This wheel takes the drive from a small pinion and passes it to a larger-toothed one on its own axis, in a servo's gear train. Datum: the wheel's underside on its axis, z up, mm.

- Driving pinion: 11 teeth, module 0.3, 20°, shift +0.35, axis 9.3 away, teeth from z = −0.3 to 1.5. Reduction about 4.5 : 1.
- Driven pinion: steel, 9 teeth, module 0.4, 25°, shift +0.15, on the wheel's axis. Its lower end, at z = 2.85, is turned down to tooth stubs 3.7 across and 1.4 long, for you to grip.
- A fixed post, 7 across, rises on your axis to z = 2.55; its 3.4 tip reaches 2.85.
- On the neighbouring axis, 9.3 away, a gear 7.7 across starts at z = 1.5, and a wheel 15.7 across passes over you at z = 4.55.

Stall torque is 0.28 N m, greased. Allow 0.2 of axial play. Quantity: 100,000 a year.

The post stands where a flat wheel's hub would be, so the wheel becomes a hat: a toothed brim with a hollow drum over the post. It is turned from brass C360 bar, broached and hobbed. The teeth carry 0.28 / 0.0076 = 37 N. By Lewis's formula that puts 37 / (1.2 × 0.3 × 0.41) = 250 MPa on their roots. Half-hard bar yields at about 310 MPa, so they hold at stall, but only by a factor of 1.2. Order the bar half-hard; soft bar would yield.

The brim has 50 teeth and is 1.2 mm thick, 0.3 mm under the neighbouring gear. Above it the drum may reach a radius of 9.3 − 3.85 = 5.45 mm. At 10.2 mm across it keeps 0.35 mm.

The 8 mm bore clears the post by 0.5 mm a side and leaves a 1.1 mm wall. The drum is 4.25 mm high, which keeps 0.3 mm below the wheel that passes over.

The 1.4 mm web grips the stubs in a bore of the same tooth form, 0.03 mm tight on their diameter. It reaches 0.15 mm between the stubs, so the teeth carry the torque as well as the press fit.

The part in FreeCAD (millimetres):

```python
"""Second wheel. A hat: its hollow drum covers the fixed post."""

import math

import FreeCAD as App
import Part
from FreeCAD import Vector

LEAD_IN = 0.3


class Teeth:
    """Involute spur teeth."""

    def __init__(
        self,
        module,
        count,
        shift,
        topped=0,  # off the tip diameter
        pressure_angle=20,
        backlash=0.02,  # off each tooth
    ):
        self.module = module
        self.count = count
        self.shift = shift
        self.topped = topped
        self.pressure_angle = pressure_angle
        self.backlash = backlash

    @property
    def tip_d(self):
        return round(self.module * (self.count + 2 + 2 * self.shift) - self.topped, 2)

    @property
    def root_d(self):
        return self.module * (self.count - 2.5 + 2 * self.shift)


WHEEL_2 = Teeth(0.3, 50, 0.15, backlash=0.04)
PINION_2 = Teeth(0.4, 9, 0.15, pressure_angle=25)
STUB_2 = 3.7
KEY_DEPTH = 0.15  # how far the wheel's broached bore reaches between the stubs
STUB_PRESS = 0.03
WHEEL_2_T = 1.2
DRUM_D, DRUM_H = 10.2, 4.25
DRUM_BORE, DRUM_WEB = 8, 1.4


def polar(radius, angle):
    return Vector(radius * math.cos(angle), radius * math.sin(angle), 0)


def gear_outline(teeth):
    """All teeth of a gear, the first one on +x."""
    pressure = math.radians(teeth.pressure_angle)
    pitch_r, root_r, tip_r = teeth.module * teeth.count / 2, teeth.root_d / 2, teeth.tip_d / 2
    base_r = pitch_r * math.cos(pressure)
    thickness = teeth.module * (math.pi / 2 + 2 * teeth.shift * math.tan(pressure)) - teeth.backlash

    def half_angle(radius):
        roll = math.acos(min(base_r / radius, 1))
        return thickness / (2 * pitch_r) + math.tan(pressure) - pressure - math.tan(roll) + roll

    foot_r = max(base_r, root_r)
    step = 2 * math.pi / teeth.count
    curves = []
    for i in range(teeth.count):
        middle = i * step
        rising = [polar(r, middle - half_angle(r)) for r in (foot_r, (foot_r + tip_r) / 2, tip_r)]
        falling = [polar(r, middle + half_angle(r)) for r in (tip_r, (foot_r + tip_r) / 2, foot_r)]
        root_start = polar(root_r, middle - half_angle(foot_r))
        root_end = polar(root_r, middle + half_angle(foot_r))
        next_start = polar(root_r, middle + step - half_angle(foot_r))

        # below the base circle the flanks are radial
        if foot_r > root_r:
            curves.append(Part.LineSegment(root_start, rising[0]))
        curves.append(Part.Arc(*rising))
        curves.append(Part.Arc(rising[-1], polar(tip_r, middle), falling[0]))
        curves.append(Part.Arc(*falling))
        if foot_r > root_r:
            curves.append(Part.LineSegment(falling[-1], root_end))
        curves.append(Part.Arc(root_end, polar(root_r, middle + step / 2), next_start))
    return Part.Face(Part.Wire([c.toShape() for c in curves]))


def keyed_bore(teeth, stub_d, height):
    """The broached bore of a wheel, a press fit on its pinion's stubs."""
    stub = Part.makeCylinder((stub_d - STUB_PRESS) / 2, height)
    stub.rotate(Vector(0, 0, 0), Vector(0, 0, 1), 180 / teeth.count)  # seam between two teeth
    keys = gear_outline(teeth).extrude(Vector(0, 0, height)).common(stub)
    return keys.fuse(Part.makeCylinder(stub_d / 2 - KEY_DEPTH, height)).removeSplitter()


def rims(part, z, diameter):
    """The round edges of that diameter, at that height, about the z axis."""
    return [
        e
        for e in part.Edges
        if isinstance(e.Curve, Part.Circle)
        and abs(2 * e.Curve.Radius - diameter) < 0.02
        and (e.Curve.Center - Vector(0, 0, z)).Length < 0.01
    ]


wheel = gear_outline(WHEEL_2).extrude(Vector(0, 0, WHEEL_2_T))
wheel = wheel.fuse(Part.makeCylinder(DRUM_D / 2, DRUM_H)).removeSplitter()
wheel = wheel.makeChamfer(LEAD_IN, rims(wheel, DRUM_H, DRUM_D))
wheel = wheel.cut(Part.makeCylinder(DRUM_BORE / 2, DRUM_H - DRUM_WEB))
wheel = wheel.makeChamfer(LEAD_IN, rims(wheel, 0, DRUM_BORE))
wheel = wheel.cut(keyed_bore(PINION_2, STUB_2, DRUM_H))

result = wheel
Part.show(result)
```
